The back of a talking toy's head holds its electronics and closes against the face.

Datum: neck ball centre, on the seam; (x, z) in mm, depths behind the seam.

- Front shell: 4 mm bosses at (±11, 31) and (±14.8, 2.3) for 2 x 14 screws driven from behind; each ends in a spigot, 3.9 across, that reaches depth 0.3. A rebate 0.9 deep runs inside the rim, from 1 to 2 mm within the outer skin, but breaks off across 15.6 at each round ear and 29.6 at each ear disc.
- Main board: rear face at depth 13.8, 1.6 thick; 1.7 x 6 screws at (±5.1, 30.3) and (-17.2, 9); 2 mm guide holes at (±17.3, 24.5).
- USB micro-B socket, 8 x 2.9, at (0, 34.2), ending at depth 20.3; plug grips up to 10.6 x 8.5.
- Button, 7.3 across, at (0, 24.5); slider, 4.2 square, at (14.8, 15.8), travel 2.
- Speaker, 20 across, at (0, 9.6), front at depth 17.3.
- Ear discs at (±28.2, 13.2), axes drooping 9°, with 21.4 flanges split by the seam; a nub on each disc's 19.4 body, outboard of the flange and 1.2 wide, reaches depth 10.5 and keys it.
- A 5 mm neck stem leans 10°.
- Pull on the head 70 N; 50,000 a year.

Everything here is fitted from the seam, so the shell is one ABS moulding whose core draws that way. The wall is 1.6 mm.

The four screws sit in deep wells with floors 1.3 mm behind the seam. A 70 N pull on this shell, shared evenly, puts about 18 N on each. A tongue 0.8 mm high lines the shell up with the front.

The board lies on 3.6 mm bosses with 1.35 mm pilots. Two of them flank the USB socket and are tied to the upper screw wells, because they take the push of the plug. Pointed pins reach 9 mm ahead of the board's seat, so the board is guided before socket and slider meet their windows.

The plug's recess is 12 x 9.4 mm at its floor, which leaves at least 0.45 mm beside each flat side of the largest grip. A ring centres the speaker, which is glued in behind three slots 1.7 mm wide. Half-grooves at the seam trap the ear discs, with two ribs behind each.

The model, in build123d:

```python
"""Rear head shell."""

import math
from bisect import bisect
from functools import cache
from itertools import accumulate
from build123d import *

REAR, FRONT = -1, 1  # the two sides of a seam; each shell's seam is its own plane y = 0
DOME = "dome"
draft = 0.8
least_draft = 0.6
skin_draft = 1.5
play = 0.1
lead_in = 0.4
rib = 0.9
line_width, line_depth = 0.5, 0.3
small_pilot = 1.35
small_boss = 3.6
large_clear = 2.2
large_well = 4.1
short_screw = 6
well_wall, well_floor, boss_step = 1.1, 1.3, 0.3
neck_tilt = 10
head_wall = 1.6
head_bottom, head_waist, head_top = -5.6, 17, 43.6
head_half_width = 28.3
head_depth = {REAR: 27.2, FRONT: 23}
cheek_fullness, chin_fullness, crown_fullness, head_fullness = 2.35, 2.55, 2.2, 2.3
lip_height, lip_land = 0.8, 1
ear_x, ear_z, ear_radius, ear_slope, ear_root, ear_blend = 23.5, 35.1, 8.6, 42, 7, 1.2
head_screws = [(s * x, z) for x, z in ((11, 31), (14.8, 2.3)) for s in (1, -1)]
disc_x, disc_z, disc_droop = 28.2, 13.2, 9
disc_base = 19.4
disc_flange = 21.4
disc_depth = 4
disc_rib_z, disc_rib_pitch = 14, 8  # two ribs in each shell back the disc, even about the middle of its flange
disc_land, disc_relief = 2.3, 0.3  # the flange lies on a flat land, and the ribs fall away from it for draft
usb_z = 34.2
usb_size = (8, 2.9)
usb_recess, usb_corner, usb_floor = (12, 9.4), 1.9, 19.8  # takes the largest overmould of the Micro-USB standard, 10.6 x 8.5
button_z = 24.5
button_d = 7.3
button_seat = 21.8
slider_x = 14.8
slider_z = 15.8
slider_window = (4.6, 7)
slider_seat = 18.6
sound_z, sound_pitch, sound_width, sound_lengths = 8.8, 4.5, 1.7, (10, 13, 10)
panel_x, panel_bulge, side_line_width = 11.6, 1.7, 0.9
speaker_z = 9.6
speaker_d = 20
speaker_seat = 17.3
board_y = -13.8
board_thick = 1.6
board_screws = [(5.1, 30.3), (-5.1, 30.3), (-17.2, 9)]  # two take the push of the charging plug
board_pins, board_pin_d, board_pin_reach = [(17.3, 24.5), (-17.3, 24.5)], 2, 9  # they guide the board before slider and socket meet their windows
face_boss = 4
neck_stem = 5


def sin(degrees):
    return math.sin(math.radians(degrees))


def cos(degrees):
    return math.cos(math.radians(degrees))


def tan(degrees):
    return math.tan(math.radians(degrees))


def polar(radius, degrees):
    return radius * cos(degrees), radius * sin(degrees)


def full_circle(degrees, fullness):
    """A point of the unit circle at fullness 2, and of nearly a square at 8."""
    return polar((abs(cos(degrees)) ** fullness + abs(sin(degrees)) ** fullness) ** (-1 / fullness), degrees)


def faired(rows, steps=16):
    """Many rows, on curves that pass through the given ones and never overshoot them."""
    runs = [math.hypot(b[0] - a[0], max(abs(v - u) for u, v in zip(a[1:4], b[1:4]))) for a, b in zip(rows, rows[1:])]
    rates = [[(v - u) / h for u, v in zip(a, b)] for a, b, h in zip(rows, rows[1:], runs)]
    slopes = [rates[0], *([2 * p * q / (p + q) if p * q > 0 else 0 for p, q in zip(a, b)] for a, b in zip(rates, rates[1:])), rates[-1]]
    return [tuple((1 + 2 * t) * (1 - t) ** 2 * a + t * (1 - t) ** 2 * h * p + t * t * (3 - 2 * t) * b + t * t * (t - 1) * h * q
                  for a, b, p, q in zip(rows[k], rows[k + 1], slopes[k], slopes[k + 1]))
            for k, h in enumerate(runs) for t in (i / steps for i in range(steps))] + [rows[-1]]


def read(keys, values, key):
    k = min(max(bisect(keys, key), 1), len(keys) - 1)
    t = (key - keys[k - 1]) / (keys[k] - keys[k - 1])
    return tuple(a + (b - a) * t for a, b in zip(values[k - 1], values[k]))


def spaced(points, count):
    """So many points at even steps along a dense line of them."""
    run = [0, *accumulate(math.dist(a[:4], b[:4]) for a, b in zip(points, points[1:]))]
    return [read(run, points, run[-1] * k / (count - 1)) for k in range(count)]


def shrunk(rows, inset):
    """The rows of the surface that lies that far inside."""
    profiles = []
    for column, inward in ((1, 1), (2, -1), (3, -1)):
        line = []
        for before, row, after in zip([rows[0], *rows], rows, [*rows[1:], rows[-1]]):
            rise, shift = after[0] - before[0], after[column] - before[column]
            step = inward * inset / math.hypot(rise, shift)
            if not line or row[0] - shift * step > line[-1][0]:
                line.append((row[0] - shift * step, row[column] + rise * step, row[4]))
        profiles.append(line)
    low, high = max(rows[0][0] + inset, *(p[0][0] for p in profiles)), min(rows[-1][0] - inset, *(p[-1][0] for p in profiles))
    keys = [[point[0] for point in p] for p in profiles]
    found = [[read(k, p, low + (high - low) * (1 - cos(turn)) / 2) for k, p in zip(keys, profiles)] for turn in range(181)]
    return [(a[0], a[1], b[1], c[1], c[2]) for a, b, c in found]


def sculpted(rows, side, inset=0, lean=skin_draft, barrel=0, nose=None):
    """Half of a smooth body, on one side of its seam, lofted through rows along z and drafted all round."""
    rows = faired(rows)
    rows = spaced(shrunk(rows, inset) if inset else rows, 22)
    middle, half_height, past, wires = (rows[0][0] + rows[-1][0]) / 2, (rows[-1][0] - rows[0][0]) / 2, 0.3, []
    for z, x0, x1, depth, fullness in rows:
        fine = []
        for turn in range(181):
            across, out = full_circle(turn, nose if nose and turn < 90 else fullness)
            y = (depth + past) * out * (1 - barrel * across ** 2) - past
            fine.append(((x0 + x1) / 2 + across * ((x1 - x0) / 2 - y * tan(lean)), side * y, z - y * tan(lean) * (z - middle) / half_height))
        points = [Vector(p) for p in spaced(fine, 21)]
        step = (points[1] - points[0]).length
        ways = [(Vector(fine[b]) - Vector(fine[a])).normalized() * step for a, b in ((0, 1), (-2, -1))]
        wires.append(Wire([Edge.make_spline(points, ways, parameters=list(range(21)), scale=False), Edge.make_line(points[-1], points[0])]))
    return (Solid.make_loft(wires) & one_side(side)).solid()


@cache
def head_skin(side, inset=0):
    rows = []
    for turn in range(-84, 85, 8):
        fullness, sideways, height = (crown_fullness, crown_fullness, head_top - head_waist) if turn > 0 else (chin_fullness, cheek_fullness, head_waist - head_bottom)
        out, up = full_circle(turn, fullness)
        half = head_half_width * (1 - abs(up) ** sideways) ** (1 / sideways)
        rows.append((head_waist + height * up, -half, half, head_depth[side] * out, head_fullness))
    return sculpted(rows, side, inset)


def one_side(side):
    return Solid.make_box(400, 100, 400, Plane((-200, min(side, 0) * 100, -200)))


def pin(x, z, d, side, start, end, taper=draft):
    """A round feature, d across at start, that narrows toward end (widens, if taper is negative)."""
    length = abs(end - start)
    way = Plane((x, side * start, z), x_dir=(0.6, 0, 0.8), z_dir=(0, side * (end - start), 0))
    return Solid.make_cone(d / 2, d / 2 - length * tan(taper), length, way) if taper else Solid.make_cylinder(d / 2, length, way)


def pad(outline, side, start, end, taper=draft):
    """The same for any outline in x and z."""
    near = outline.face().outer_wire()
    far = near.offset_2d(-abs(end - start) * tan(taper), kind=Kind.INTERSECTION) if taper else near
    return Solid.make_loft([Plane.XZ.offset(-side * start) * near, Plane.XZ.offset(-side * end) * far], ruled=True)


def oblong(x, z, width, height, radius=0, turn=0):
    with BuildSketch() as outline:
        with Locations(Location((x, z), turn)):
            if not radius:
                Rectangle(width, height)
            elif 2 * radius < min(width, height):
                RectangleRounded(width, height, radius)
            else:
                SlotOverall(width, height)
    return outline.sketch


def stroke(*points, width=line_width):
    """The outline of a panel line: straight through two points, an arc through three."""
    if len(points) == 2:
        (x0, z0), (x1, z1) = points
        return oblong((x0 + x1) / 2, (z0 + z1) / 2, math.dist(*points), width, turn=math.degrees(math.atan2(z1 - z0, x1 - x0)))
    with BuildSketch() as outline:
        with BuildLine(mode=Mode.PRIVATE):
            path = ThreePointArc(*points)
        SlotArc(path.edge(), width)
    return outline.sketch


def turned(corners, at=Plane.XY):
    """A body of revolution about the plane's normal. Corners: radius, height, and how the line gets there: an arc's radius, or DOME for a sphere."""
    with BuildPart() as body:
        with BuildSketch(Plane.XZ):
            with BuildLine():
                for (r0, z0, *_), (r1, z1, *arc) in zip(corners, [*corners[1:], corners[0]]):
                    if arc == [DOME]:
                        centre = (r0 ** 2 - r1 ** 2 + z0 ** 2 - z1 ** 2) / (2 * (z0 - z1))
                        arc = [math.copysign(math.hypot(r0, z0 - centre), z0 - z1)]
                    RadiusArc((r0, z0), (r1, z1), *arc) if arc else Line((r0, z0), (r1, z1))
            make_face()
        revolve()
    return at * body.part.solid()


def radial(x, z, slope, side=REAR, y=0):
    """A plane whose normal lies along the seam, at that slope above +x."""
    return Plane((x, y, z), x_dir=(0, -side, 0), z_dir=(cos(slope), 0, sin(slope)))


def rod(d, start, end, at):
    return Solid.make_cylinder(d / 2, end - start, at.offset(start))


def finger_shape(radius, root, at, flare=0):
    """A dome on the plane's origin, with a shank behind it."""
    return turned([(0, -root), (radius * cos(flare) + (root + radius * sin(flare)) * tan(flare), -root), polar(radius, flare), (0, radius, -radius)], at)


def less(body, cutters):
    for cutter in cutters:
        body = body - cutter
    return body


def screw_well(x, z, side, depth, floor=well_floor, d=large_well, clear=large_clear, taper=draft):
    return [pin(x, z, d, side, floor, depth, -taper), pin(x, z, clear, side, -3, floor, -taper)]


def ear_plane(s, side):
    return radial(s * ear_x, ear_z, 90 - s * (90 - ear_slope), side, -side * 0.2)


def ears(side, inset=0):
    return [finger_shape(ear_radius - inset, ear_root + inset, ear_plane(s, side)) & one_side(side) for s in (1, -1)]


def head_outside(side):
    with BuildPart() as outside:
        add([head_skin(side), *ears(side)])
        roots = [e for e in outside.edges() if side * e.center().Y > ear_radius / 2 and abs(e.center().X) > ear_x / 2]
        fillet(roots, ear_blend)
    return outside.part


def head_lip(outer, inner, height, gap):
    """The rear shell's tongue, or the front shell's rebate for it."""
    rims = [head_skin(REAR, inset).faces().sort_by(Axis.Y)[-1].outer_wire() for inset in (outer, inner)]
    gaps = [room for s in (1, -1) for room in (rod(gap, -ear_root - 3, 0, ear_plane(s, FRONT)), rod(gap + 14, -12, 4, disc_plane(s)))]
    return less(Solid.extrude(Face(rims[0], rims[1:]), (0, height, 0)), gaps)


def disc_plane(s, side=REAR):
    return radial(s * disc_x, disc_z, 90 - s * (90 + disc_droop), side)


def neck_opening(side):
    mouth = neck_stem / 2 / cos(neck_tilt)
    return turned([(0, 0), (0, -8), (mouth + 8 * tan(neck_tilt), -8), (mouth, 0)], radial(0, 0, 90, side))


def head_seats(side):
    """What is cut from the seam's side: the neck's opening, the grooves that trap the side discs, and in the rear shell the slots for the nubs that key them."""
    rim, floor = disc_flange / 2 + play, -disc_depth - 1 - play
    groove = [(0, floor - disc_relief), (rim - disc_land, floor), (rim, floor), (rim, -disc_depth + play),
              (disc_base / 2 + play, -disc_depth + play), (disc_base / 2 + play, 3), (0, 3)]
    seats = [neck_opening(side), *(turned(groove, disc_plane(s, side)) for s in (1, -1))]
    if side == REAR:
        seats += [pad(oblong(s * (disc_x + 0.5), disc_z, 9, 1.6, turn=-s * disc_droop), side, 0, disc_base / 2 + 0.9) for s in (1, -1)]
    return seats


def head_ribs(side):
    """Ribs behind the side discs, and webs that tie the lower bosses to the wall."""
    webs = [pad(oblong(x * 1.1, z - 3, 2.4 if side == REAR else rib, 5, turn=x * 1.8), side, 0, 20, -least_draft) for x, z in head_screws[2:]]
    return webs + [pad(oblong(s * 26, disc_rib_z + rise, 9.5 - rise / 3, 1), side, 0, 24, -draft) for s in (1, -1) for rise in (disc_rib_pitch / 2, -disc_rib_pitch / 2)]


def head_room(side):
    return head_skin(side, head_wall).fuse(*ears(side, head_wall))


def rear_head_windows():
    """What is cut from outside: screw wells, socket, button, slider and sound slots."""
    windows = [cut for x, z in head_screws for cut in screw_well(x, z, REAR, 28)]
    windows += [pad(oblong(0, usb_z, *usb_recess, usb_corner), REAR, usb_floor, 26, -draft),
                pad(oblong(0, usb_z, usb_size[0] + 0.3, usb_size[1] + 0.3, 0.6), REAR, 17, 21, -draft),
                pin(0, button_z, button_d + 0.3, REAR, button_seat - 2, 29, -draft),
                pad(oblong(slider_x, slider_z, *slider_window), REAR, slider_seat - 1, 28, -draft)]
    return windows + [pad(oblong(0, sound_z + (k - 1) * sound_pitch, length, sound_width, 1), REAR, 19.5, 29, -draft) for k, length in enumerate(sound_lengths)]


def window_lead_ins():
    """Chamfers inside the windows that socket and slider enter, and the button's way past the speaker's ring. All open toward the seam, so that the core draws."""
    usb_mouth = oblong(0, usb_z, *(size + 0.3 + 2 * lead_in for size in usb_size))
    slider_mouth = oblong(slider_x, slider_z, *(size + 2 * lead_in for size in slider_window))
    usb_seat = usb_floor - well_wall
    return [pad(usb_mouth, REAR, usb_seat, usb_seat + 2 * lead_in, 40) + pad(usb_mouth, REAR, usb_seat, usb_seat - head_wall, -draft),
            pad(slider_mouth, REAR, slider_seat, slider_seat + 2 * lead_in, 40), pin(0, button_z, button_d + lead_in, REAR, button_seat, -board_y, -draft)]


def board_guides():
    """Pointed pins, each with a rib for the board to lie on."""
    tip, top = -board_y - board_pin_reach, board_pin_d - play - 2 * (board_pin_reach - 1) * tan(draft)
    return [part for x, z in board_pins for part in (pin(x, z, top, REAR, tip + 1, tip, 25), pin(x, z, top, REAR, tip + 1, 28, -draft),
                                                     pad(oblong(x, z, 4.4, rib), REAR, -board_y, 28, -least_draft))]


def head_lines():
    """Panel lines, each with the depth behind the seam at which it starts."""
    (_, top), _, (_, low), _ = head_screws
    lines = [(stroke((1.4 - panel_x, top - 0.4), (panel_x - 1.4, top - 0.4)), 15)]
    for s in (1, -1):
        lines += [(stroke((s * panel_x, top + 1), (s * (panel_x + 0.4), head_top)), -1),
                  (stroke((s * panel_x, top - 1), (s * (panel_x + panel_bulge), head_waist - 1), (s * (panel_x - 1.6), low - 5)), 6),
                  (stroke((s * 19.5, disc_z - 0.6), (s * 29, disc_z - 0.6), width=side_line_width), 6)]
    return lines


@cache
def rear_head_room():
    with BuildPart() as room:
        add(head_room(REAR))
        bosses = [pin(x, z, large_well + 2 * well_wall, REAR, 0, 28, -draft) for x, z in head_screws]
        bosses += [pin(x, z, small_boss, REAR, -board_y, 28, -draft) for x, z in board_screws]
        bosses += [pad(oblong(x * 1.45, z, 2.4, 2.4), REAR, 0.4 - board_y, 28, -draft) for x, z in board_screws[:2]]  # they tie the socket's bosses to the wells
        bosses += [pad(oblong(0, usb_z, usb_recess[0] + 2.2, usb_recess[1] + 2.2, usb_corner + 1), REAR, usb_floor - well_wall, 26, -draft),
                   pin(0, button_z, button_d + 2.3, REAR, button_seat, 28, -draft),
                   pad(oblong(slider_x, slider_z, slider_window[0] + 2.2, slider_window[1] + 2.2, 1), REAR, slider_seat, 28, -draft)]
        speaker_ring = turned([(speaker_d / 2 + 2 * play, 1.5), (speaker_d / 2 + 1.2, 1.5), (speaker_d / 2 + 1.45, -11), (speaker_d / 2 - 0.75, -11), (speaker_d / 2 - 0.5, 0), (speaker_d / 2 + 1.5 * play, 0)],
                              Plane((0, -speaker_seat, speaker_z), x_dir=(0.6, 0, 0.8), z_dir=(0, 1, 0)))
        add([*bosses, speaker_ring, *head_ribs(REAR), *board_guides()], mode=Mode.SUBTRACT)
    return room.part


@cache
def make_rear_head_shell():
    with BuildPart() as shell:
        add(head_outside(REAR))
        add([pad(line, REAR, start, 29, -draft) - head_skin(REAR, line_depth) for line, start in head_lines()], mode=Mode.SUBTRACT)
        add(rear_head_room(), mode=Mode.SUBTRACT)
        add(head_lip(lip_land + 1.5 * play, head_wall, lip_height, 2 * ear_radius - 1))
        add(rear_head_windows(), mode=Mode.SUBTRACT)
        add([*head_seats(REAR), *window_lead_ins()], mode=Mode.SUBTRACT)
        add([pin(x, z, small_pilot, REAR, -board_y, short_screw - board_y - board_thick + 0.7) for x, z in board_screws], mode=Mode.SUBTRACT)
        add([pin(x, z, face_boss + 2 * play, REAR, 0, boss_step) for x, z in head_screws], mode=Mode.SUBTRACT)
    return shell.part


result = make_rear_head_shell()
```
